Cooling water at 0.5 bar enters and leaves a plastic tank through this fitting, which also clamps a moulded end housing against the tank. The tank's boss has an M10 x 1 thread running about 25 mm deep from its face, with a counterbore 13.4 mm wide and 2.3 mm deep for an 11 x 1.5 mm O-ring, and below it a plain bore 11.3 mm wide for 1 mm more before the thread begins; over the boss lies 2 mm of housing with an 11.3 mm hole, at the bottom of a recess 14.3 mm wide and 5 mm deep that should be filled flush. Outside, the fitting takes a hose's M6 x 1 flat-bottom connector, whose ferrule seals on a floor 8 mm down. It must come out for service with a common key, and 4,000 a year are needed.

Hose threads that are used often, in constant contact with water, call for metal: 316 stainless steel, turned from bar.

The head is 14 mm wide and 5 mm high, so it fills the recess and clamps the housing. Below it, a plain land of 11 mm diameter seals inside the O-ring. The gap to the counterbore is (13.4 - 11) / 2 = 1.2 mm, which squeezes the 1.5 mm cord by 20%. A cone leads the land into the ring, and the 10 mm thread passes through the ring without touching it.

The thread engages for about 20 mm, two diameters, because the tank's thread is only plastic. A relief 1.6 mm long lets the threading tool run out.

The M6 bore ends in a flat floor for the ferrule. There is no room for flats on a flush head, so the mouth of the 3 mm waterway is a 3 mm hexagon, 4 mm deep, and the key reaches it through the hose bore.

The model, in OpenSCAD:

```openscad
// Water port. The ferrule of the hose's M6 fitting seals on the flat floor; the mouth of the waterway is the key's hexagon.

$fn = 96;

PORT_D = 14;
PORT_HEAD = 5;
PORT_THREAD = 10;
PORT_L = 27;
PORT_CHAMFER = 0.7;
LAND_D = 11;
LAND_L = 3.8;
PORT_LAND = 5.2;
RELIEF_D = 8.6;
RELIEF_L = 1.6;
// the M6 flat-bottom laboratory port
HOSE_THREAD = 6;
HOSE_DRILL = 5;
HOSE_DEPTH = 6.5;
HOSE_FLOOR = 8;
WATERWAY_D = 3;
HEX_DEPTH = 4;
eps = 0.01;

// Head, sealing land with its lead-in, and an M10 x 1 thread that passes clear through the O-ring; the head clamps the end housing to the body.
module port_blank() {
    rotate_extrude()
        polygon([
            [0, -PORT_L],
            [PORT_THREAD / 2 - PORT_CHAMFER, -PORT_L],
            [PORT_THREAD / 2, -PORT_L + PORT_CHAMFER],
            [PORT_THREAD / 2, -PORT_LAND - RELIEF_L],
            [RELIEF_D / 2, -PORT_LAND - RELIEF_L],
            [RELIEF_D / 2, -PORT_LAND],
            [PORT_THREAD / 2, -PORT_LAND],
            [LAND_D / 2, -LAND_L],
            [LAND_D / 2, 0],
            [PORT_D / 2, 0],
            [PORT_D / 2, PORT_HEAD - PORT_CHAMFER],
            [PORT_D / 2 - PORT_CHAMFER, PORT_HEAD],
            [0, PORT_HEAD]
        ]);
}

difference() {
    port_blank();

    translate([0, 0, PORT_HEAD - HOSE_DEPTH])
        cylinder(d = HOSE_THREAD, h = HOSE_DEPTH + eps);
    translate([0, 0, PORT_HEAD - HOSE_FLOOR])
        cylinder(d = HOSE_DRILL, h = HOSE_FLOOR + eps);

    // half a facet round, so that the bore stays inside the hexagon's flats
    translate([0, 0, -PORT_L - eps])
        rotate(180 / $fn)
            cylinder(d = WATERWAY_D, h = PORT_L + PORT_HEAD + 2 * eps);

    // the hexagon's size is across its flats
    translate([0, 0, PORT_HEAD - HOSE_FLOOR - HEX_DEPTH])
        cylinder(r = WATERWAY_D / 2 / cos(30), h = HEX_DEPTH + eps, $fn = 6);
}
```
